Forty a year: closures for small canisters of liquid precursor, heated to as much as 120 °C. Carrier gas enters below the liquid's surface and leaves with vapour. Many of these liquids react with air, so nothing may leak, and the closure is never opened in use.

Datum: the canister's rim and axis.
- The canister is 316L, 100 mm outside and 92 mm inside.
- Two valve legs stand on top, 30 mm each side of the axis. Each ends in a 6.35 mm tube with a bore of 4.6 mm, whose tip is 8 mm above the rim.
- On the inlet side a tube of 6.35 mm hangs into the liquid. Its top is level with the rim.
- The heating jacket expects the upper face at 12 mm.

The inside sees anything from vacuum to slight overpressure. The legs also take the twist of a spanner.

No leak and no opening means welds and no gasket, so the lid is 316L like the canister and the tubes. I turn it from bar and drill the two ports on a mill.

The outside is 100 mm, flush with the canister for an edge weld. A spigot 91.9 mm across and 2 mm deep centres it in the 92 mm bore.

The thickness is 12 mm. Pressure does not ask for this: 1 bar bends the disc with only about 2 MPa. But each port needs a seat 4 mm deep on top for the valve leg's tube, and the inlet needs another, 2 mm deep, underneath for the hanging tube. Between these seats 8 mm of solid metal remains, which also stands up to a spanner. The seats are 6.4 mm across for 6.35 mm tube, a close fit for welding. A bore of 4.6 mm continues the valve legs' own, without a step.

The part in FreeCAD (millimetres):

```python
"""Canister lid."""

import FreeCAD as App
import Part
from FreeCAD import Vector

GAS_BORE = 4.6
LINE_D = 6.35
LEG_X = 30
CANISTER_D = 100
CANISTER_BORE = 92
CANISTER_LID = 12
GLAND_SEAT = 4


def disc(d, z0, z1, x=0):
    return Part.makeCylinder(d / 2, z1 - z0, Vector(x, 0, z0))


part = disc(CANISTER_D, 0, CANISTER_LID).fuse(disc(CANISTER_BORE - 0.1, -2, 0)).removeSplitter()
for x in (LEG_X, -LEG_X):
    part = part.cut(disc(GAS_BORE, -2, CANISTER_LID, x))
    part = part.cut(disc(LINE_D + 0.05, CANISTER_LID - GLAND_SEAT, CANISTER_LID, x))
part = part.cut(disc(LINE_D + 0.05, -2, 0, -LEG_X))

result = part.removeSplitter()
Part.show(result)
```
